A toy robot's left leg is a hollow shell in two halves, and this half faces the other leg. From the hip axis (x rearward, y up, depth in mm from the leg's seam toward the robot's middle), a 5 mm steel rod carries the leg at (0, 0), and the gearbox's sleeve ends 16.5 deep. A 6 mm acetal crank pin turns on a 3 mm radius about (0, -22), reaches from 17 to 12 deep, and pushes the leg fore and aft with 50 N at mid-swing. A 3 mm ankle pin at (0, -155) ends 29.5 deep, outside a foot hub whose face is 25.9 deep. The outer half has 5.5 mm screw bosses: those at (-28, -24) and (1, -43) end 1 deep, and those at (-29, -93) and (2, -100) stop 2 and 5 short of the seam. A knee plate on the front has two 3 mm pegs that lie in the seam at y = -56 and -80. A link 8 mm wide and 8 thick, which keeps the sole level, runs inside the leg from (-15.7, 3) to (-15.7, -152); its upper eye reaches 16.2 deep. The knee shows a round boss at (-15.5, -67.5). Make 60,000 a year.

The crank pin must push the leg but be free to rise and fall, so the wall has an upright slot 6.2 mm wide and 13.2 mm long. The pin needs 12 mm of that. Around the slot the wall is thickened to about 3.5 mm ahead of the pin and 3.0 mm behind it. The pin touches the slot's flat side along a line. With 1400 MPa for the joint stiffness of acetal and ABS, and the pin bearing on the whole 3.0 mm, the pressure peaks at √(50 × 1400 / (π × 3.0 × 3)) = 50 MPa. ABS that yields at 40 MPa starts to give under a line at about 1.7 × 40 = 68 MPa. But the slot's sides lean 0.7° for draft, which is 0.037 mm over the wall, and a straight pin sinks in only about 0.025 mm. It presses hardest at the edge toward the seam, with about 1.7 times the mean load, so the peak there is 50 × √1.7 = 65 MPa: the wall holds, with next to nothing in hand. The crank pin should taper by the same 0.7° toward its free end; it then bears on the whole 3.0 mm, at 50 MPa. The plain 1.8 mm skin would see 64 MPa even with such a pin.

Thigh and shin are one ABS moulding, so there is no knee joint to loosen, and the styled knee boss is part of the skin. The hip bore is tightest near the gearbox and widens toward the seam, so the leg's bearing points lie far apart.

At the ankle a thick pad stands about 0.5 mm clear of the foot's hub and holds the pin in a blind hole. The four screws enter from this side, where they are hidden between the legs. Their wells also seat the other half's bosses and so line up the seam.

The part in build123d (millimetres):

```python
"""Left leg inner. Origin on the hip axis at the seam, y up, z toward the robot's middle.
leg_half draws x to the rear; the result is its mirror image, with x to the front."""

import math
from functools import cache
from itertools import accumulate
from build123d import *

WALL = 1.8
DRAFT = 1.5  # skins
RIB, RIB_DRAFT = 1.2, 0.7
PLAY = 0.2  # between mouldings that run or slip together
CEMENT = 0.05  # bond line
PILOT_D = 2.05
SCREW_HOLE = 2.9
BOSS_D, WELL_D, WELL_OUTSIDE = 5.5, 5.6, 8.2
BOSS_ENTRY, WELL_FLOOR = 1, 1.6  # each boss enters its well, which locates the halves
SEAT = BOSS_ENTRY + WELL_FLOOR
PILOT_DEEPEST = 21  # a screw stands at (x, y[, lift]): under a high roof its well reaches so far across the seam, and the boss is short enough to core
PEG_D, LINE_DEEP = 3, 0.6
FAR = 90  # beyond any moulding
LEG_L = 155
CRANK_R = 3
CRANK_DROP = 22
CRANK_PIN = 6
LINK_AT = (-15.7, 3)  # the link's pins, seen from hip and ankle
LINK_T = 8
HIP_D = 5  # both rods through the gearbox; the hip rod bears 90 N sideways at a foot
ROD_D = 3
BORE_PLAY = 0.15
ANKLE_PIN_L = 59
LEG_ROWS = [(-172, -44, 27, 31, (3, 6), 0, 0), (-154, -44, 26.5, 31, (3, 6), 0, 0), (-143, -44, 23.5, 31, (3, 5.5), 0, 0), (-133, -44, 21, 31, (3, 4.6), 0, 0), (-118, -44, 19.5, 30.5, (2.8, 3.4), 0, 0),
            (-106, -44, 16.5, 29.5, (2.6, 3), 0, 0), (-92, -40.5, 13, 26, (2.6, 3), 0, 0), (-78, -36, 8, 21, 3, 0, 0), (-67, -33, 3.5, 16, 3.4, 0, 0),
            (-57, -35, 7.5, 17, 3.8, 0, 0.05), (-44, -39, 11, 19, 4, 0, 0.13), (-37, -40, 12, 19, 4, 0, 0.15)]
THIGH_TOP = {"outer": [(-31, -40, 13, 16, (3.4, 4), 0, 0.15), (-24, -39, 13.5, 13, (2.7, 4), 0, 0.13), (-10, -36, 13.5, 10.3, (2.4, 3.6), 0, 0.05), (8, -33, 13, 8, (2.4, 3.4), 0, 0)],
             "inner": [(-31, -40, 13, 17, 4.3, 0, 0.15), (-24, -39, 13.5, 16.5, 4.5, 0, 0.13), (-10, -36, 13.5, 16.5, 4.5, 0, 0.05), (8, -33, 13, 16, 4.5, 0, 0)]}
CALF_ROWS = [(-106, 0, 14.5, 6, 2.5), (-97, 0, 20.5, 8, 2.5), (-92, 0, 19.5, 8, 2.5), (-82, 0, 8, 6, 2.5)]
LEG_PROFILE = [(-50, -7), (-11, -7, 2), (0, 6, 3.9), (11, -7, 2), (30, -7), (30, -134), (18.5, -137, 3), (17, -167, 14),
               (-8, -167, 9), (-27, -117.5, 1), (-50, -117.5)]
SHIN_LINES = [[(-50, -106.5), (25, -106.5)], [(-50, -112.3), (-17, -112.3), (-14, -117.5), (0, -117.5), (4, -112.3), (25, -112.3)],
              [(-40, -67.5), (-29, -67.5)], [(-2, -67.5), (10, -67.5)], *([(15, y), (25, y)] for y in (-115.3, -118.3, -121.3))]
SHIN_SLOTS = [[(-14, -122), (-11, -141.5), (-5.5, -141.5), (-7.5, -122)], [(-4, -122), (-2.5, -141.5), (4.5, -141.5), (1.5, -122)]]
SHIN_PANEL = [(-27, -80), (-24, -105), (9, -105), (0, -74)]
THIGH_PANEL = {"outer": [(-34, -31), (-14, -26, 20), (8, -25.5), (7, -40), (1, -58), (-28, -59), (-34, -43)],
               "inner": [(-34, -42), (-14, -36, 20), (7, -34.5), (1, -58), (-28, -59)]}  # the inner one ends under the crank
KNEE, KNEE_SEAT, KNEE_D, KNEE_TOP_D, KNEE_H, KNEE_RAYS = (-15.5, -67.5), 15, 23, 14, 7, 8
KNEE_PEGS = [-56, -80]
LEG_SCREWS = [(-28, -24), (1, -43), (-29, -93, 3), (2, -100, 6)]
HIP_BOSS, SLOT_WALL, ANKLE_BOSS_D = 9.8, 13, 15
HUB_HALF = 26


def sin(degrees):
    return math.sin(math.radians(degrees))


def cos(degrees):
    return math.cos(math.radians(degrees))


def tan(degrees):
    return math.tan(math.radians(degrees))


def section(y, x0, x1, high, n0, n1, rise, slant, lean, foot):
    """A D across Y, from x0 to x1 and high above the parting. Fullness 2 is an ellipse, 6 nearly square; both flanks lean in.
    Without a foot it is mirrored to a whole oval."""
    mid, half, poles = (x0 + x1) / 2, (x1 - x0) / 2, []
    lean = min(lean, 0.5 * half / high)
    for k in range(17):
        angle, power = k * 180 / 16, 2 / (n1 if k < 8 else n0)
        across = 0 if k == 8 else math.copysign(1 if k in (1, 15) else abs(cos(angle)) ** power, 8 - k)
        z = foot if k in (0, 16) else high * (1 if k in (7, 9) and power < 1 else sin(angle) ** power)
        x = across * (half - lean * z)
        poles.append((mid + x, y + rise * z / high + slant * x, z))
    knots = [0, 0, 0, *range(15), 14, 14, 14]
    other = Edge.make_line(poles[-1], poles[0]) if foot else Edge.make_bspline([(x, y, -z) for x, y, z in poles[::-1]], knots, 3)
    return Wire([Edge.make_bspline(poles, knots, 3), other])


def even(rows, count):
    """Rows at even steps, on curves that pass through the given ones and never overshoot them."""
    steps = [math.hypot(b[0] - a[0], max(abs(v - u) for u, v in zip(a[1:4], b[1:4]))) for a, b in zip(rows, rows[1:])]
    rates = [[(v - u) / h for u, v in zip(a, b)] for a, b, h in zip(rows, rows[1:], steps)]
    slopes = [rates[0], *([2 * p * q / (p + q) if p * q > 0 else 0 for p, q in zip(a, b)] for a, b in zip(rates, rates[1:])), rates[-1]]
    starts, out = [0, *accumulate(steps)], []
    for i in range(count):
        s = i * starts[-1] / (count - 1)
        k = max(j for j in range(len(steps)) if starts[j] <= s)
        t, h = (s - starts[k]) / steps[k], steps[k]
        out.append([(1 + 2 * t) * (1 - t) ** 2 * a + t * (1 - t) ** 2 * h * p + t * t * (3 - 2 * t) * b + t * t * (t - 1) * h * q
                    for a, b, p, q in zip(rows[k], rows[k + 1], slopes[k], slopes[k + 1])])
    return out


def completed(rows):
    """Rows with all eight numbers; the two ends take the rise that gives them draft."""
    out = []
    for k, (y, x0, x1, high, n, *rest) in enumerate(rows):
        along = (y - rows[0][0]) / (rows[-1][0] - rows[0][0])
        rise = rest[0] if rest else tan(RIB_DRAFT) * high * (1 - 2 * along)
        out.append([y, x0, x1, high, *(n if isinstance(n, tuple) else (n, n)), rise, rest[1] if rest[1:] else 0])
    return out


def shrunk(rows, inset):
    """The rows of the surface that lies inset under the given one (over it, if negative)."""
    fine, first, last, way, out = even(rows, 300), rows[0][0], rows[-1][0], math.copysign(1, inset), []
    for row in fine[::4] + fine[-1:]:
        y = first + inset + (row[0] - first) * (last - first - 2 * inset) / (last - first)
        near = [(r, math.sqrt(max(inset ** 2 - (r[0] - y) ** 2, 0))) for r in fine if abs(r[0] - y) <= abs(inset) + 1e-6]
        near = near or [(min(fine, key=lambda r: abs(r[0] - y)), abs(inset))]
        x0, x1, high = (s * way * min(s * way * r[i] - reach for r, reach in near) for i, s in ((1, -1), (2, 1), (3, 1)))
        if x1 - x0 > 1.5 and high > 0.8:
            out.append([y, x0, x1, high, *row[4:6], row[6] * high / row[3], row[7]])
    return out


def body(rows, inset=0, count=24, ruled=False):
    """A half body along Y, from just under the parting upward; with inset, the surface so far under its skin."""
    rows = completed(rows)
    if not ruled:
        rows = even(shrunk(rows, inset) if inset else rows, count)
    wires = []
    for k, row in enumerate(rows):
        a, b = rows[max(k - 1, 0)], rows[min(k + 1, len(rows) - 1)]
        flare = [(a[1] - b[1]) / (b[0] - a[0]), (b[2] - a[2]) / (b[0] - a[0])]
        lean = tan(DRAFT) + (0 if ruled else max(0, *(-row[6] / row[3] * f for f in flare)))
        wires.append(section(*row, lean, -0.6 - max(inset, -0.3)))
    return Solid.make_loft(wires, ruled)


def outline(corners, radius=0):
    """A flat outline; a corner's third number is its own radius."""
    area = sum(a[0] * b[1] - a[1] * b[0] for a, b in zip(corners, [*corners[1:], corners[0]]))
    corners = corners if area > 0 else corners[::-1]
    with BuildSketch() as flat:
        Polygon(*(c[:2] for c in corners), align=None)
        for x, y, *own in corners:
            if r := own[0] if own else radius:
                fillet(flat.vertices().sort_by_distance((x, y, 0))[0], r)
    return flat.face()


def oblong(x0, x1, y0, y1, radius=0):
    return outline([(x0, y0), (x1, y0), (x1, y1), (x0, y1)], radius)


def stroke(path, width):
    """The outline of a line of that width along a path."""
    ways = [(Vector(b) - Vector(a)).normalized() for a, b in zip(path, path[1:])]
    sides = []
    for point, before, after in zip(path, [ways[0], *ways], [*ways, ways[-1]]):
        way = (before + after).normalized()
        sides.append((Vector(point), Vector(-way.Y, way.X) * (width / 2 / way.dot(after))))
    return outline([tuple(p + s)[:2] for p, s in sides] + [tuple(p - s)[:2] for p, s in reversed(sides)])


def prism(face, z0, z1, draft=0):
    """The outline at z0, drawn to z1 and narrowing on the way by the draft."""
    solid = Solid.extrude(face, (0, 0, abs(z1 - z0)))
    if draft:
        solid = solid.draft(solid.faces() - solid.faces().filter_by(Plane.XY), Plane.XY, draft)
    return (solid if z1 > z0 else solid.mirror(Plane.XY)).moved(Pos(0, 0, z0))


def post(at, d, z0, z1, draft=0):
    """A round post, d across at z0, widening toward z1 by the draft."""
    plane, high = Plane((*at[:2], z0), z_dir=(0, 0, z1 - z0)), abs(z1 - z0)
    return Solid.make_cone(d / 2, d / 2 + high * tan(draft), high, plane) if draft else Solid.make_cylinder(d / 2, high, plane)


def rod(start, end, d):
    way = Vector(end) - Vector(start)
    return Solid.make_cylinder(d / 2, way.length, Plane(start, z_dir=way))


def rib(x0, x1, y0, y1, z0, z1=FAR):
    """A rib of that size at its free end z0, thickening toward its root."""
    grow = abs(z1 - z0) * tan(RIB_DRAFT)
    return prism(oblong(min(x0, x1) - grow, max(x0, x1) + grow, min(y0, y1) - grow, max(y0, y1) + grow), z1, z0, RIB_DRAFT)


def turned(profile, at=(0, 0)):
    """A round body about Z from corners (radius, z[, fillet])."""
    return Solid.revolve(outline(profile).moved(Rot(90, 0, 0)), 360, Axis.Z).moved(Pos(*at[:2]))


def raised(faces, over, z0, z1):
    """Pads that stand up to the surface over, which they meet between z0 and z1."""
    return [prism(face, z0, z1, RIB_DRAFT) & over for face in faces]


def sunk(faces, under, z0, z1):
    """Recesses that go down to the surface under, which they meet between z0 and z1."""
    return [prism(face, z1, z0, RIB_DRAFT) - under for face in faces]


def bore(at, d, z0, z1):
    """A cored hole, d across at its far end z1 and wider toward its mouth z0."""
    return post(at, d, z1, z0, RIB_DRAFT)


def lift(at):
    return at[2] if at[2:] else 0


def bosses(spots, z=-3):
    return [post(at, BOSS_D, lift(at) or z, FAR, RIB_DRAFT) for at in spots]


def boss_ends(spots, z=0):
    r = BOSS_D / 2
    return [turned([(0, -BOSS_ENTRY), (r - 0.4, -BOSS_ENTRY), (r - 0.1, 0.3 - BOSS_ENTRY), (r - 0.1, 0.5), (0, 0.5)], at).moved(Pos(0, 0, z + lift(at))) for at in spots]


def pilots(spots, room, z=-BOSS_ENTRY):
    """Holes for tapping screws, with a lead-in, cored down to the roof of the room (or to a height)."""
    holes, r = [], PILOT_D / 2
    for at in spots:
        roof = room if isinstance(room, (int, float)) else max(point.Z for point, _ in room.find_intersection_points(Axis((*at[:2], 0), (0, 0, 1))))
        mouth = z + lift(at)
        deep = min(roof - mouth - 0.2, PILOT_DEEPEST)
        holes.append(turned([(0, mouth - 0.1), (r + 0.4, mouth - 0.1), (r, mouth + 0.4), (r - deep * tan(0.55), mouth + deep), (0, mouth + deep)], at))
    return holes


def well_walls(spots, z=-3):
    return [post(at, WELL_OUTSIDE, -lift(at) or z, FAR, RIB_DRAFT) for at in spots]


def well_ends(spots):
    """What of the wells' walls lies across the seam."""
    return [post(at, WELL_OUTSIDE, -lift(at), 0, RIB_DRAFT) for at in spots if lift(at)]


def wells(spots, z=0):
    """A screw's well, its clearance hole, and under them the seat of the other half's boss."""
    seat, hole, well = BOSS_D / 2 + 0.05, SCREW_HOLE / 2, WELL_D / 2
    return [turned([(0, z - 1), (seat, z - 1), (seat, z + BOSS_ENTRY), (hole, z + BOSS_ENTRY), (hole, z + SEAT), (well, z + SEAT),
                    (well + FAR * tan(RIB_DRAFT), z + FAR), (0, z + FAR)], at).moved(Pos(0, 0, -lift(at))) for at in spots]


@cache
def leg_body(half, inset=0):
    return body([*LEG_ROWS, *THIGH_TOP[half]], inset, 40)


def leg_profile():
    return prism(outline(LEG_PROFILE), 0, 40, RIB_DRAFT)


def knee_peg_holes():
    return [rod((-50, y, 0), (-28, y, 0), PEG_D + 2 * CEMENT) for y in KNEE_PEGS]


def knee_boss(foot=0):
    """The round boss at the knee, with a barred hollow in its top."""
    with BuildPart() as boss:
        add(turned([(0, -foot), (KNEE_D / 2, -foot), (KNEE_D / 2 - 0.3, 2.5, 2), (KNEE_TOP_D / 2, KNEE_H - 1.2), (KNEE_TOP_D / 2 - 0.2, KNEE_H), (0, KNEE_H)]))
        with BuildSketch(Plane.XY.offset(KNEE_H)):
            Circle(KNEE_TOP_D / 2 - 1.8)
            Rectangle(KNEE_TOP_D, 2.4, mode=Mode.SUBTRACT)
        extrude(amount=-1.2, mode=Mode.SUBTRACT)
        with PolarLocations(0, KNEE_RAYS, 180 / KNEE_RAYS):
            add(sideways([(KNEE_TOP_D / 2 + 0.3, KNEE_H - 1.9), (KNEE_D / 2 - 1, 2.5), (KNEE_D / 2, 2.5), (KNEE_D / 2, KNEE_H), (KNEE_TOP_D / 2 + 0.3, KNEE_H)], 0.35), mode=Mode.SUBTRACT)
    return boss.part


def knee_room(inset):
    top = KNEE_H - 1.2 - inset * 0.8
    return turned([(0, -4), (KNEE_D / 2 - inset, -4), (KNEE_D / 2 - inset - 0.4, 1.4), (KNEE_TOP_D / 2 - inset / 3, top), (0, top)])


def leg_room(half, inset):
    with BuildPart() as room:
        add(leg_body(half, inset))
        add(body(CALF_ROWS, inset, 10))
        add(post(KNEE, KNEE_D + 2 + 2 * inset, KNEE_SEAT - inset, FAR, 8), mode=Mode.SUBTRACT)
        if half == "inner":
            add(knee_room(inset).moved(Pos(*KNEE, KNEE_SEAT)))
    return room.part


@cache
def leg_half(half):
    """Thigh and shin in one. The inner half has the screw wells and the crank slot."""
    inner, ankle, room = half == "inner", (0, -LEG_L), leg_room(half, WALL)
    link_guide = rib(LINK_AT[0] - 3, LINK_AT[0] + 3, -12 - RIB, -12, LINK_T / 2 + 0.5)  # keeps the link on its rod
    inside = [post((0, 0), HIP_D + 4, -3, FAR, RIB_DRAFT), post(ankle, ANKLE_BOSS_D - 5, HUB_HALF + 2 * PLAY, FAR, DRAFT)]
    inside += [*well_walls(LEG_SCREWS), rib(-5.5, 5.5, -CRANK_DROP - 9, -CRANK_DROP + 9, SLOT_WALL)] if inner else [*bosses(LEG_SCREWS), link_guide]
    with BuildPart() as leg:
        add(leg_body(half))
        add(raised([outline(panel, 2) for panel in (SHIN_PANEL, THIGH_PANEL[half])], leg_body(half, -0.7), 5, 34))
        add(sunk([*(stroke(line, 1.4) for line in SHIN_LINES), *(outline(slot) for slot in SHIN_SLOTS)], leg_body(half, LINE_DEEP), -1, 33), mode=Mode.SUBTRACT)
        add(body(CALF_ROWS, 0, 10))
        add(post(KNEE, KNEE_D + 2, KNEE_SEAT, FAR, 8), mode=Mode.SUBTRACT)
        add(turned([(0, 29.5), (ANKLE_BOSS_D / 2, 29.5), (ANKLE_BOSS_D / 2 - 0.3, 31.6), (4.6, 31.6), (4.4, 32.3), (2.1, 32.3), (2, 31), (0, 31)], ankle))
        add(knee_boss(2).moved(Pos(*KNEE, KNEE_SEAT)) if inner else post((0, 0), HIP_D + 2.3, 7, HIP_BOSS))
        add(room.cut(*inside), mode=Mode.SUBTRACT)
        add(leg_profile(), mode=Mode.INTERSECT)
        add([post((0, 0), HIP_D + BORE_PLAY, 17 if inner else 11, -1, 0.55), bore(ankle, ROD_D + BORE_PLAY, 20, ANKLE_PIN_L / 2 + PLAY), *knee_peg_holes()], mode=Mode.SUBTRACT)
        if inner:
            add(well_ends(LEG_SCREWS))
            add(wells(LEG_SCREWS), mode=Mode.SUBTRACT)
            with BuildSketch(Plane.XY.offset(SLOT_WALL + 4)):  # crank slot
                with Locations((0, -CRANK_DROP)):
                    SlotCenterToCenter(2 * CRANK_R + 1, CRANK_PIN + PLAY, rotation=90)
            extrude(amount=-5, taper=RIB_DRAFT, mode=Mode.SUBTRACT)
        else:
            add(boss_ends(LEG_SCREWS))
            add([*pilots(LEG_SCREWS, room), post(KNEE, PEG_D + 2 * CEMENT, 10, 20)], mode=Mode.SUBTRACT)
    return leg.part


def sideways(profile, half):
    """A profile in (x, z), drawn across Y."""
    return Solid.extrude(outline(profile).moved(Plane.XZ.offset(-half).location), (0, -2 * half, 0))


part = leg_half("inner")

result = part.mirror(Plane.YZ)
```
